We need the fixed side of a small friction brake that holds a boat's anchor. The disc turns with its shaft, which is 11.9 mm round with two flats 10.2 mm apart; the flats end in a shoulder, our datum, and the disc seats there.

A friction lining, 40 mm outside, 24 mm bore and 2 mm thick, is bonded to its outer face. Next comes a ratchet, 3 mm thick with an 18 mm bore, which has to lie 7 to 10 mm from the shoulder, be kept central and turn freely. A wheel with a 12 mm bore carries the second lining; its face starts at 12 mm and comes up to 2 mm closer as the linings wear. Clamping reaches 600 N, shaft torque 4.2 N m, and the ratchet may get to 230 °C. Salt air. 10,000 a year.

The ratchet's place leaves 5 mm for the disc once the 2 mm lining is on, and the disc is 40 mm across to back the lining fully.

A hub on the same piece carries the ratchet. At 17.75 mm it leaves 0.25 mm in the ratchet's bore and passes through the lining's. It ends at 10 mm, level with the ratchet's far face: any longer, and it would meet the wheel before the linings had used their 2 mm of wear.

The bore has flats 10.25 mm apart over the whole 10 mm, so the hub also helps to carry the torque. The shape has two levels and a constant bore, which suits pressing and sintering in steel without machining. The ratchet's faces rub on the linings, so the disc isn't hardened; wear of the hub in the ratchet's bore is to be tested. A zinc flake coat guards against the salt.

The part in CadQuery (millimetres):

```python
"""Brake disc."""

import cadquery as cq

SHAFT_D = 12
FLATS = 10.2
DISC_D = 40
DISC_T = 5
DISC_HUB = 18
LINING_T = 2
RATCHET_T = 3

length = DISC_T + LINING_T + RATCHET_T  # the hub leaves the linings 2 mm to wear


def flatted_bore():
    return (
        cq.Workplane("XY")
        .circle(SHAFT_D / 2)
        .extrude(length)
        .intersect(
            cq.Workplane("XY").rect(FLATS + 0.05, SHAFT_D + 1).extrude(length)
        )
    )


disc = (
    cq.Workplane("XY")
    .circle(DISC_D / 2)
    .extrude(DISC_T)
    .union(cq.Workplane("XY").circle((DISC_HUB - 0.25) / 2).extrude(length))
    .cut(flatted_bore())
)

result = disc
```
